The rotor core of a servo motor is a pack of sheets, 21.7 mm long, that carries ten arc magnets and the flux between them. It turns at up to 6000 rpm and passes on 1.91 N m.

From the shaft axis: the shaft's seat is 14.026 to 14.034 mm across and must be gripped by 0.01 to 0.07 mm. A slot in the seat, 3.98 mm wide with its floor at 5.7 mm radius, is there for clocking. The magnets' inner faces lie at 12.04 mm radius, and glue fills the space under them. They sit every 36°, the first one centred on the slot, with 0.98 mm between neighbours. The core has to place them at that pitch, in line from end to end.

6.2 million sheets a year, from a press that gives one piece per stroke.

The stator's slots make the field ripple as the rotor turns, so I build the core from M270-35A sheet instead of solid steel. At 0.35 mm, 62 sheets make the pack. With one piece per stroke the sheet gets a progressive die of its own.

The outside is 24 mm, which leaves 0.04 mm of glue under each magnet. Ten ribs, 0.9 mm wide and 0.7 mm high, stand between the magnets with 0.04 mm on each side. They set the pitch without a jig.

The bore may run from 13.965 to 14.015 mm, so the pack is always tight on its seat. A tab 3.9 mm wide reaches in to 5.9 mm radius and runs in the shaft's slot, 0.2 mm clear of the floor. It clocks the pack on the shaft but can't line up loose sheets: its 0.04 mm of play on each side lets a rib shift by 0.07 mm either way, more than the 0.04 mm beside it. So the sheets are self-bonding: each pack is stacked in line as it leaves the die, and baked under load before it goes on the shaft. Between bore and rim 5 mm of steel carries the flux from pole to pole.

The part in CadQuery (millimetres):

```python
"""Rotor lamination. Its ribs place the magnets, and its tab clocks the bonded pack on the shaft"""

import cadquery as cq

LAM_T = 0.35
CORE_BORE = 14
TAB_W = 3.9
TAB_AT = 5.9
POLES = 10
CORE_D = 24
RIB_W = 0.9
RIB_H = 0.7

rotor_outline = (
    cq.Workplane("XY")
    .circle(CORE_D / 2)
    .extrude(LAM_T)
    .polarArray(CORE_D / 2, 180 / POLES, 360, POLES)
    .rect(2 * RIB_H, RIB_W)
    .extrude(LAM_T)
)

tab = (
    cq.Workplane("XY")
    .box(CORE_BORE, TAB_W, LAM_T, centered=(False, True, False))
    .edges("|Z")
    .fillet(LAM_T)
    .translate((TAB_AT, 0, 0))
)
rotor_bore = cq.Workplane("XY").circle(CORE_BORE / 2).extrude(LAM_T).cut(tab)

result = rotor_outline.cut(rotor_bore)
```
